- Shuts the last bellows of a finger actuator at the fingertip; the air chamber ends here.
- Measure from the bellows-side face of a 2 mm upright, and from the bellows' axis.
- The neck to be sealed passes through a 9.7 mm eye in the upright. It is 9.1 mm outside, has an 8.2 mm bore and reaches 4.3 mm behind the face. A ferrule from 2.1 to 4.1 mm closes to 8.8 mm over it, leaving 0.25 mm for the neck's wall.
- At 150 kPa the air pushes the plug out with about 8 N.
- Behind the upright is an ABS foot, 8.95 mm below the axis. It is free from 5.1 to 12 mm behind the face; a tie crosses it before that.
- With the finger straight, a matching fitting reaches 12 mm in from the far upright, 24 mm away. The joint must stop there. The air comes and goes through that fitting's bore, and must still reach the folds.
- The folds need support inside; their roots clear 9.3 mm.
- Volume: 20,000 a year.

The crimp alone shouldn't have to hold 8 N for years, so the plug stands on a leg. The leg is 3 mm thick and meets the foot over 6.7 mm, about 20 mm², so the push, 9 mm higher up, loads the cement's edge to about 3 MPa. ABS on ABS bonds with solvent cement, which settles the material. The leg begins 5.1 mm behind the face, just past the tie, and its upper edge keeps the ferrule in place.

The nose is 12 mm long, so two of them fill the 24 mm gap exactly at straight. It tapers from 8.5 to 6 mm with a 1.3 mm rounded tip that the folds can slide on. A notch across the tip, 1 mm deep, lets the air out to the folds when the two butt.

An 8.5 mm bead and an 8.3 mm spigot take the neck. A blind 2.6 mm bore runs in from the tip and leaves a 1.4 mm floor. It cores out what would be a thick lump that sinks, just where the spigot must be round to seal.

CAD program (build123d, mm):

```python
"""Long tip plug."""

import math
from collections import namedtuple
from build123d import *

LEVER = 21  # air line above the wearer's joints
FINGER_TOP = 10
NECK_D = 9.1
SPIGOT_D = 8.3
BEAD_D = 8.5
BEAD_L = 1.6
SPIGOT_FROM = 2
SPIGOT_END = 4.5
PLUG_BORE_END = 8.5
NOSE_L, NOSE_D, NOSE_R, NOSE_BORE, NOSE_NOTCH = {"long": 12, "short": 5.6}, 6, 1.3, 2.6, (1.2, 1)
UPRIGHT_T = 2
FOOT_W, FOOT_T, SADDLE_R, FOOT_SINK = 13, 2.2, 17, 0.15
TIP_FOOT_L = 12
PLUG_LEG_T = 3
TIE_W = 2
CLOTH_T = 1.5
Barb = namedtuple("Barb", "stem crest tip bore length")
FEED_BARB = Barb(3.2, 4.2, 2.8, 1.8, 5.5)
PIN_DRAFT = 0.6


def frame(x, y, z, yaw=0, roll=0, pitch=0):
    return Pos(x, y, z) * Rot(0, 0, yaw) * Rot(0, roll, 0) * Rot(pitch, 0, 0)


def rounded_outline(corners):
    """A face through (x, y, corner radius)."""
    with BuildSketch() as outline:
        Polygon(*[c[:2] for c in corners], align=None)
        for x, y, r in corners:
            if r:
                fillet(outline.vertices().sort_by_distance((x, y, 0))[0], r)
    return outline.sketch


def sole(saddle):
    """Height of a bracket's underside at its middle and at its edges, from the air line."""
    middle = FINGER_TOP - FOOT_SINK - LEVER + (0 if saddle else CLOTH_T - FOOT_SINK)
    return middle, middle - (SADDLE_R - math.sqrt(SADDLE_R ** 2 - FOOT_W ** 2 / 4)) * saddle


def nose_line(size):
    """(radius, y, rounding) from a nose's tip over its bead to the spigot; the upright's face is y = 0."""
    return [(0, NOSE_L[size], 0), (NOSE_D / 2, NOSE_L[size], NOSE_R), (BEAD_D / 2, 0, 0), (BEAD_D / 2, -BEAD_L, 0), (SPIGOT_D / 2, -SPIGOT_FROM, 0)]


def nose_pin(size, start, past=1):
    """A nose's bore from y = start, and the notch that lets air out when two noses butt; it opens sideways, away from the folds that bear on the tip."""
    bore = air_way(Pos(), NOSE_BORE, start, NOSE_L[size] + past)
    with BuildPart() as pin:
        with BuildSketch(Plane.ZY):
            with Locations((0, NOSE_L[size] - NOSE_NOTCH[1])):
                Trapezoid(NOSE_NOTCH[0], NOSE_NOTCH[1] + 1, 93, align=(Align.CENTER, Align.MIN))
        extrude(amount=BEAD_D / 2, both=True)
        add(bore)
    return pin.part


def root_pins(size, past=1):
    return {"+Y": [nose_pin(size, 0, past)], "-Y": [air_way(Rot(0, 0, 180), FEED_BARB.bore, 0, SPIGOT_END + FEED_BARB.length + past)]}


def plug_pins(size, past=1):
    return {"+Y": [nose_pin(size, -PLUG_BORE_END, past)]}


def turned_fitting(line, pins, *more):
    outline = rounded_outline(line)
    with BuildPart() as fitting:
        revolve(outline, axis=Axis.Y)
        for solid in more:
            add(solid)
        for row in pins.values():
            add(row, mode=Mode.SUBTRACT)
    return fitting.part


def make_root_nose(size):
    """The first neck seals on its spigot. Its barb stands clear behind neck and ferrule, and takes the feed hose after the crimp."""
    line = [*nose_line(size), (SPIGOT_D / 2, -SPIGOT_END, 0), (0, -SPIGOT_END, 0)]
    return turned_fitting(line, root_pins(size), frame(0, -SPIGOT_END, 0, 180) * barb(*FEED_BARB))


def make_tip_plug(size):
    """It is blind, and shuts the digit's air chamber. Its leg is cemented on the bracket's foot, takes the thrust and locates the ferrule."""
    back, floor = -PLUG_BORE_END - 1.4, sole(True)[0] + FOOT_T
    heel, toe = -2 * UPRIGHT_T - TIE_W / 2 - 0.1, 0.2 - TIP_FOOT_L
    with BuildPart() as leg:
        with BuildSketch(Plane.YZ):
            Polygon((heel, floor), (heel, floor + 1), (-SPIGOT_END, -NECK_D / 2), (-SPIGOT_END, -2), (back + 0.2, -2), (toe, floor + 1), (toe, floor), align=None)
        extrude(amount=PLUG_LEG_T / 2, both=True, taper=0.6)
    line = [*nose_line(size), (SPIGOT_D / 2, back, 1), (0, back, 0)]
    return turned_fitting(line, plug_pins(size), leg.part)


def barb(stem, crest, tip, bore, length):
    """Along +y, with a lead-in that is smaller than the hose's bore."""
    with BuildPart() as tail:
        with BuildSketch():
            Polygon((0, -0.1), (stem / 2, -0.1), (stem / 2, length - 3), (crest / 2, length - 3), (tip / 2 + 0.25, length - 0.5), (tip / 2, length), (0, length), align=None)
        revolve(axis=Axis.Y)
    return tail.part


def air_way(place, d, start, end):
    """A passage that widens toward its mouth."""
    return place * Solid.make_cone(d / 2, d / 2 + (end - start) * math.tan(math.radians(PIN_DRAFT)), end - start, Plane((0, start, 0), z_dir=(0, 1, 0)))


root_noses, tip_plugs = ({size: make(size) for size in NOSE_L} for make in (make_root_nose, make_tip_plug))

result = tip_plugs['long']
```
